This part links a robot thumb's opposition shaft to its first bending joint. From the bending axis (y), with x toward the tip, the 4 mm opposition shaft stands along z at x -18; a drum, keyed by a 3 mm pin at y -7.3, bears at z 13.5, and a bush at z -13.8. A 3 mm shaft on the bending axis turns in cheeks 12 mm apart, beside two guide wheels with 6 mm lined bushes and inner faces at y ±2.95. Conduits with 2.1 mm ferrules end at (y 4.4, z -11.7) and, rising 10 degrees, (8.2, 8.2); tendons end at (-4.4, -11.7) and on a 3 mm post at x -16.3, y 10, z -6. Four 1.6 mm conduits pass at (3.8, -8.9), (3.8, 8.9), (3.8, 11.7) and (-3.8, 8.9), slanting 8 degrees inward. Tendons pull 450 N, opposition 4.7 N m; ten yearly.

Two crossed shafts and eight tendon points call for one solid piece, milled from 42CrMo4 bought quenched and tempered. The steel is there for the journals: lined bushes want a hard, smooth partner, and these are part of the piece.

A block of 9 x 20 x 27 mm takes the opposition shaft, the key pin, the post and all tendon holes. The ends of conduits get 2.1 mm seats that narrow to 1.2 mm, so only the tendon goes on. Passing conduits get 1.9 mm holes. When the thumb opens past 22 degrees, the tendon in the rising hole bends at the front mouth by up to 5 degrees, and a sharp edge would chafe it: the mouth has the same polished 0.5 mm flare as the flexing tendon's holes. A collar 0.25 mm proud meets the bush.

A nose runs forward, 5.7 mm thick to fit between the wheels, 10 mm high at the block and tapering to 7 at the journals. The straightening tendon's two strands, of which the one on the post climbs at 64 degrees, press the nose back with 640 N, 9 mm aside, and, with 90 N of load at the thumb's tip, down with 570 N at the bending axis, 13.5 mm from the root. With the 4.7 N m, a nose 7 mm high all along would see about 280 + 165 + 15 = 460 MPa at the root's edges; the steel yields at 650. A sharp inner corner there would more than double the stress, past yield. A radius of 0.8 mm still passes the guide wheels' rims, 1 mm in front of the block, but alone it would leave about 1.75 x 460 = 800 MPa. So the root has both this radius all round and the height of 10 mm: it sees about 195 + 80 + 10 = 285 MPa, with a peak of at most 2.1 x 285 = 600, and the conduits above and below still pass. The 6 mm journals reach 5.95 mm to each side, so the pressed 3 mm shaft is held over 11.9 mm, almost from cheek to cheek. Blackening protects it without changing the fits.

CAD program (CadQuery, mm):

```python
"""Thumb saddle."""

import math
import cadquery as cq

PIN, SPREAD_PIN = 3, 4
TIGHT = 0.02  # interference of what is pressed
LEAD_IN = 0.3
WHEEL_BUSH = (6, 8, 3)  # on the journals of a knuckle's nose
SPREAD_COLLAR = 8
STOP_HOLE, WAY_HOLE, TENDON_HOLE = 2.1, 1.9, 1.2  # for a conduit's ferrule, a conduit that passes, a bare tendon
STOP_DEPTH, FLARE = 2, 0.5  # a tendon leaves its hole by a flared and polished mouth
CHEEK_IN = 6
NOSE_Y = 2.85
END_PLAY = 0.05
KNUCKLE_L, KNUCKLE_Y, NOSE_R = 9, 10, 3.5
ROOT_Z, ROOT_R = 5, 0.8  # the thumb's nose where it meets the block: half its height, and the radius all round, which passes the guide wheels' rims
WAY_Y, FLEXOR_Y, EXTENSOR_Y, HOLE_STEP, HOLE_EDGE = 3.8, 4.4, 8.2, 2.8, 1.8
WAY_SPLAY = 8  # the conduits' holes close in by so many degrees, and aim between the guide wheels
EXTENSOR_SLOPE, ANCHOR_POST = 10, (2.8, -6, 3.7)  # the straightening tendon's hole aims at the hub; its spliced eye lies on a post: behind the block's face, z, depth
FINGER = dict(height=10)
THUMB = dict(back=18, height=13.5, wheel=12)
PLATE_IN = 10.3
COLLAR_H = PLATE_IN - FINGER["height"] - END_PLAY
OPPOSITION_KEY = -7.3
X, Y, Z = cq.Vector(1, 0, 0), cq.Vector(0, 1, 0), cq.Vector(0, 0, 1)


def rod(d, spot, along, length):
    return cq.Workplane(cq.Plane(origin=spot, normal=along)).circle(d / 2).extrude(length)


def hole(d, spot, along, depth, mouth=0):
    """A hole from the spot; mouth is the width of a 90 degree chamfer or countersink."""
    tool = rod(d, spot, along, depth)
    if mouth:
        tool = tool.union(cq.Workplane(obj=cq.Solid.makeCone(d / 2 + mouth, d / 2, mouth, spot, along)))
    return tool


def conduit_stop(spot, along, length, depth=STOP_DEPTH, flare=0):
    """Seat for a conduit's ferrule; only the tendon goes on."""
    return [hole(STOP_HOLE, spot, along, depth), hole(TENDON_HOLE, spot + along * length, -along, length, flare)]


def pin_seat(spot, along, depth, d=PIN - TIGHT):
    """Reamed and blind, with the drill's run-on."""
    return [hole(d, spot, along, depth, LEAD_IN), hole(round(d - 0.2, 1), spot, along, depth + 0.7)]


back, height, journal = THUMB["back"], THUMB["height"], CHEEK_IN - END_PLAY
rear = -back - KNUCKLE_L / 2
front = rear + KNUCKLE_L
slope = math.radians(EXTENSOR_SLOPE)
rising = cq.Vector(math.cos(slope), 0, math.sin(slope))

# Where the tendons and conduits go through the block
top = height - HOLE_EDGE
second = top - HOLE_STEP
tangent = THUMB["wheel"] / math.cos(slope) - (back + KNUCKLE_L / 2) * math.tan(slope)
flexor = cq.Vector(rear, FLEXOR_Y, -top)
flexor_anchor = cq.Vector(front, -FLEXOR_Y, -top)
extensor = cq.Vector(rear, EXTENSOR_Y, tangent)
ways = {
    "middle flexor": (WAY_Y, -second),
    "middle extensor": (WAY_Y, top),
    "end flexor": (-WAY_Y, second),
    "end extensor": (WAY_Y, second),
}

# The nose is a wedge, trimmed to its thickness and to its height at the root
wedge_z = ROOT_Z + 1
touch = math.atan2(wedge_z, -back) - math.acos(NOSE_R / math.hypot(back, wedge_z))
touch_x, touch_z = NOSE_R * math.cos(touch), NOSE_R * math.sin(touch)
trim = (
    cq.Workplane("YZ")
    .rect(2 * NOSE_Y, 2 * ROOT_Z)
    .extrude(2 * back, both=True)
    .edges("|X")
    .fillet(ROOT_R)
)
nose = (
    cq.Workplane("XZ")
    .moveTo(-back, -wedge_z)
    .lineTo(touch_x, -touch_z)
    .threePointArc((NOSE_R, 0), (touch_x, touch_z))
    .lineTo(-back, wedge_z)
    .close()
    .extrude(KNUCKLE_Y, both=True)
    .intersect(trim)
)

block = (
    cq.Workplane("XY", origin=(-back, 0, 0))
    .box(KNUCKLE_L, 2 * KNUCKLE_Y, 2 * height)
    .union(nose)
    .edges(cq.selectors.BoxSelector(
        (front - 0.01, 1 - KNUCKLE_Y, 1 - height), (front + 0.01, KNUCKLE_Y - 1, height - 1)
    ))
    .fillet(ROOT_R)
    .union(rod(WHEEL_BUSH[0], cq.Vector(0, -journal, 0), Y, 2 * journal))
    .union(rod(SPREAD_COLLAR, cq.Vector(-back, 0, height), -Z, 2 * height + COLLAR_H))
)

cuts = [
    *pin_seat(cq.Vector(-back, OPPOSITION_KEY, height), -Z, 3.5),  # for the pin that keys the drum
    hole(SPREAD_PIN - TIGHT, cq.Vector(-back, 0, height), -Z, 3 * height, LEAD_IN),
    hole(PIN - TIGHT, cq.Vector(0, journal, 0), -Y, 2 * journal, LEAD_IN),
    hole(PIN - TIGHT, cq.Vector(0, -journal, 0), Y, 2 * journal, LEAD_IN),
    # So low that the strand of the straightening tendon that ends on it stays on the base link's hub when the thumb is fully open
    *pin_seat(cq.Vector(front - ANCHOR_POST[0], KNUCKLE_Y, ANCHOR_POST[1]), -Y, ANCHOR_POST[2]),
    *conduit_stop(flexor, X, KNUCKLE_L, flare=FLARE),
    *conduit_stop(extensor - rising, rising, KNUCKLE_L + 2, STOP_DEPTH + 1, FLARE + 0.86),  # the slanting hole is drawn 0.86 past the face
    hole(TENDON_HOLE, flexor_anchor, -X, KNUCKLE_L, FLARE),
]
for y, z in ways.values():
    splay = math.radians(-math.copysign(WAY_SPLAY, y))
    way = cq.Vector(math.cos(splay), math.sin(splay), 0)
    mouth = cq.Vector(-back, y, z) - way * (KNUCKLE_L / 2 + 0.5)
    cuts.append(hole(WAY_HOLE, mouth, way, KNUCKLE_L + 1))

for tool in cuts:
    block = block.cut(tool)

result = block
```
